Each end-of-travel switch on a linear stage needs a holder on the side of the base. Datum: the base's side face and the middle of its side slot, in mm.

The slot takes M4 slot nuts, each 9 long, anywhere along the base. The side face runs from 10 below the slot's middle to 10 above. The switch is 18 wide and 36 long and weighs 20 g. It lies flat with its seat 20 above the slot's middle and its sensing face 5.42 out from the side, looking at the carriage. Two M3 screws hold it through slots in its tail, 10 apart and 29 behind the sensing face, which allow 1.8 of adjustment each way.

A flag on the carriage sweeps past, its lower edge 22 above the slot's middle. The holder must not turn when a cable is tugged. Dry indoor air. Two per stage make 3,000 a year.

A light switch on a flat seat beside a vertical face needs only an angle. It is laser-cut from 1.9 mm S235, bent once at 2 mm inside radius, tumbled and yellow zinc plated. There is no tool to pay for.

The shelf's top is 20 above the slot's middle, which leaves 2 under the flag. It reaches 39 out and is 18 wide, like the switch. Its two holes lie 5.42 + 29 = 34.42 from the base. They are plain 3.4 holes, since the switch's own slots give the adjustment.

The leg is 25 high and ends 5 below the slot's middle, still on the base's side. It has two 4.5 holes side by side, so a tug on the cable can't turn the bracket. They are 10 apart, which leaves 1 mm between the 9 mm slot nuts.

The part in FreeCAD (millimetres):

```python
"""Switch bracket. The leg's outside lies on y = 0, the shelf's top on z = 0."""

import math

import FreeCAD as App
import Part
from FreeCAD import Vector

CLEARANCE = {2.5: 2.9, 3: 3.4, 4: 4.5, 5: 5.5}
FLAG_T = 3.42
SLOT_NUT_M = 4
SWITCH_W = 18
SWITCH_SLOT_Y = 29
SWITCH_M = 3
SWITCH_GAP = 2  # to the flag, with the screws in the middle of their slots; steel is surely sensed to 3.2
SWITCH_BACK = FLAG_T + SWITCH_GAP  # from the side of base and carriage
BRACKET_T, BRACKET_BEND_R, BRACKET_R = 1.9, 2, 2
BRACKET_SHELF, BRACKET_LEG, BRACKET_DROP, BRACKET_PITCH = 39, 25, 20, 10


def at(y, z):
    """A point of the profile, on the bracket's -x side."""
    return Vector(-SWITCH_W / 2, y, z)


def bend(r):
    """A quarter bend from the leg to the shelf, about the common centre of both bends."""
    c = BRACKET_BEND_R + BRACKET_T
    m = r * math.sqrt(0.5)
    return Part.Arc(at(c - r, -c), at(c - m, -c + m), at(c, -c + r)).toShape()


outer_r = BRACKET_BEND_R + BRACKET_T
shelf = Part.makePolygon([
    at(outer_r, 0),
    at(BRACKET_SHELF, 0),
    at(BRACKET_SHELF, -BRACKET_T),
    at(outer_r, -BRACKET_T),
])
leg = Part.makePolygon([
    at(BRACKET_T, -outer_r),
    at(BRACKET_T, -BRACKET_LEG),
    at(0, -BRACKET_LEG),
    at(0, -outer_r),
])
angle = Part.Wire(shelf.Edges + [bend(BRACKET_BEND_R)] + leg.Edges + [bend(outer_r)])
bracket = Part.Face(angle).extrude(Vector(SWITCH_W, 0, 0))

corners = [
    e for e in bracket.Edges
    if abs(abs(e.CenterOfMass.x) - SWITCH_W / 2) < 1e-4
    and (abs(e.CenterOfMass.y - BRACKET_SHELF) < 1e-4 or abs(e.CenterOfMass.z + BRACKET_LEG) < 1e-4)
]
bracket = bracket.makeFillet(BRACKET_R, corners)

for x in (-BRACKET_PITCH / 2, BRACKET_PITCH / 2):
    bracket = bracket.cut(Part.makeCylinder(
        CLEARANCE[SWITCH_M] / 2, BRACKET_T, Vector(x, SWITCH_BACK + SWITCH_SLOT_Y, 0), Vector(0, 0, -1)))
    bracket = bracket.cut(Part.makeCylinder(
        CLEARANCE[SLOT_NUT_M] / 2, BRACKET_T, Vector(x, BRACKET_T, -BRACKET_DROP), Vector(0, -1, 0)))

result = bracket
Part.show(result)
```
